The seat of a drum stool stands on this upright, whose outside diameter is fixed at 22.2 mm by the trade's seats; 50,000 are made a year. From its seat end downward, it enters a 22.5 mm socket 33 mm deep, where the 4 mm tip of a locking screw meets it at 22.5 mm and must stop the seat lifting off, while an 8 mm cross bolt pins it to an outer tube at 97.5, 137.5, 177.5 or 217.5 mm for four seat heights. The tube's mouth, 22.5 mm in bore, is 13.5 mm above the bolt, a soft plug with 18 mm ribs and a 3 mm flange closes the lower end, and at the lowest setting a stop in the tube lies 303 mm down. The sitter brings 1,600 N centrally, or 1,000 N acting 65 mm off the axis.

Bending at the bolt holes settles the wall. The off-centre sitter makes 65,000 N mm, and with an 8.5 mm hole at the most stressed fibres, a 2.5 mm wall in S355 works at about 193 MPa. A 1.5 mm wall would reach about 270 MPa, before the peak at the hole's edge. Even at 2.5 mm that peak comes near yield, so the holes are deburred and the part needs a load test.

The length is 295 mm. At the highest setting 91 mm remains in the tube, which keeps the side forces to 65,000 / 91 = 710 N. At the lowest, the post with its plug's flange ends 5 mm short of the stop.

A groove 5 mm wide and 0.6 mm deep takes the screw's tip all the way round, so the seat can be locked facing any way.

The tube is sawn, turned for the groove and the 0.5 mm chamfers, and drilled in a jig. Then it is polished and chromed, because it slides and shows.

The part in CadQuery (millimetres):

```python
"""Post, standing on its lower end at z = 0 with its seat end up.

BOLT_Z, SEAT_Z and POST_Z are heights from the floor, with the seat set at 520.
"""

import cadquery as cq

POST_D = 22.2  # the standard 7/8 inch throne post
POST_WALL = 2.5  # bears a sitter off centre at its holes
POST_L, POST_CHAMFER = 295, 0.5  # 91 of it stay in the tube at full height
GROOVE_W, GROOVE_DEPTH = 5, 0.6  # takes the seat screw's tip
HOLE_D, HOLE_PITCH, HOLES_ABOVE = 8.5, 40, 2
HOLES_BELOW = 1  # seat heights of 440, 480, 520 and 560
BOLT_Z = 274.5
SEAT_Z = 456
PLATE_T = 4
BOSS_DROP = 26.5
POST_Z = SEAT_Z - PLATE_T - POST_L
GROOVE_AT = SEAT_Z - BOSS_DROP - POST_Z
POST_HOLES = [BOLT_Z - POST_Z + n * HOLE_PITCH for n in range(-HOLES_BELOW, HOLES_ABOVE + 1)]

post = (
    cq.Workplane("XY")
    .circle(POST_D / 2)
    .circle(POST_D / 2 - POST_WALL)
    .extrude(POST_L)
    .edges("%CIRCLE")
    .chamfer(POST_CHAMFER)
)

groove = (
    cq.Workplane("XY", origin=(0, 0, GROOVE_AT - GROOVE_W / 2))
    .circle(POST_D)
    .circle(POST_D / 2 - GROOVE_DEPTH)
    .extrude(GROOVE_W)
)

holes = (
    cq.Workplane("YZ")
    .pushPoints([(0, z) for z in POST_HOLES])
    .circle(HOLE_D / 2)
    .extrude(POST_D, both=True)
)

result = post.cut(groove).cut(holes)
```
